Please design the body of our water purifier's conductivity cell. From its centre, X points away from the cabinet's left wall, Y rearward, Z up.

- Water rises along Z through two G1/8 fittings with 6 mm threads, sealed 14 mm hexagons and tube of 4 mm bore.
- Two electrodes screw in along Y from opposite sides. Each has an M5 x 0.8 thread, a 10 mm hexagon head over a 5 x 1.5 O-ring, and a 3.8 mm tip ending 11 mm below the head. Each cell is calibrated once, so the tips must stay 2 mm apart.
- The steel wall at X = -12.5 has 3.4 mm holes at Y, Z = -8.5, -14 and 8.5, 14.

Purified water at 5 to 40 °C stands inside at 1.5 bar; proof is 4.5 bar. The body must neither contaminate it nor conduct. We need 2,000 a year.

The body has to insulate two electrodes, hold them 2 mm apart and keep the water pure. Acetal insulates, takes clean threads and gives off no metal ions. Sawn 25 mm square bar, milled and drilled, needs no mould; a moulding this thick would sink.

Electrodes 11 mm long with a 2 mm gap need seats 24 mm apart. Spot faces 0.5 mm deep in the 25 mm bar give exactly that, and make the seats independent of the bar's surface. Each has a gland 1.2 mm deep, which squeezes the 1.5 mm O-ring by 20%.

One 8.8 mm bore, the tapping size for G1/8, runs right through. Both ports are tapped into its ends, 9 mm deep for the 6 mm threads. Past the electrodes it leaves about 36 mm² for water, against 12.6 mm² in the tube.

Two 2.3 mm pilot holes take tapping screws through the wall. At 9.5 mm deep they stay 3.5 mm from the bore.

The model, in FreeCAD:

```python
"""Sensor block."""

import FreeCAD as App
import Part
from FreeCAD import Vector

X, Y, Z = Vector(1, 0, 0), Vector(0, 1, 0), Vector(0, 0, 1)
SIDES = (-1, 1)
PILOT = 2.3
PILOT_DEPTH = 9.5
PORT = 9.73
PORT_DEPTH = 9
GLAND_DEPTH = 1.2
CELL_W = 25
CELL_L = 50
CELL_BORE = 8.8
CELL_SCREWS = [(-8.5, -14), (8.5, 14)]
SPOT_D, SPOT_DEPTH, ELECTRODE_GLAND = 17, 0.5, 8.1
PORT_SEAT, ELECTRODE_SEAT = CELL_L / 2 - SPOT_DEPTH, CELL_W / 2 - SPOT_DEPTH

cell = Part.makeBox(CELL_W, CELL_W, CELL_L, Vector(-CELL_W / 2, -CELL_W / 2, -CELL_L / 2))
cell = cell.cut(Part.makeCylinder(CELL_BORE / 2, CELL_L + 2, Z * (-CELL_L / 2 - 1), Z))
for s in SIDES:
    seat = Z * (s * PORT_SEAT)
    cell = cell.cut(Part.makeCylinder(SPOT_D / 2, SPOT_DEPTH + 1, seat, Z * s))
    cell = cell.cut(Part.makeCylinder(PORT / 2, PORT_DEPTH, seat, Z * -s))
for s in SIDES:
    seat = Y * (s * ELECTRODE_SEAT)
    cell = cell.cut(Part.makeCylinder(SPOT_D / 2, SPOT_DEPTH + 1, seat, Y * s))
    cell = cell.cut(Part.makeCylinder(ELECTRODE_GLAND / 2, GLAND_DEPTH, seat, Y * -s))
cell = cell.cut(Part.makeCylinder(2.5, CELL_W + 2, Y * (-CELL_W / 2 - 1), Y))
for y, z in CELL_SCREWS:
    cell = cell.cut(Part.makeCylinder(PILOT / 2, PILOT_DEPTH, Vector(-CELL_W / 2, y, z), X))

result = cell.removeSplitter()
Part.show(result)
```
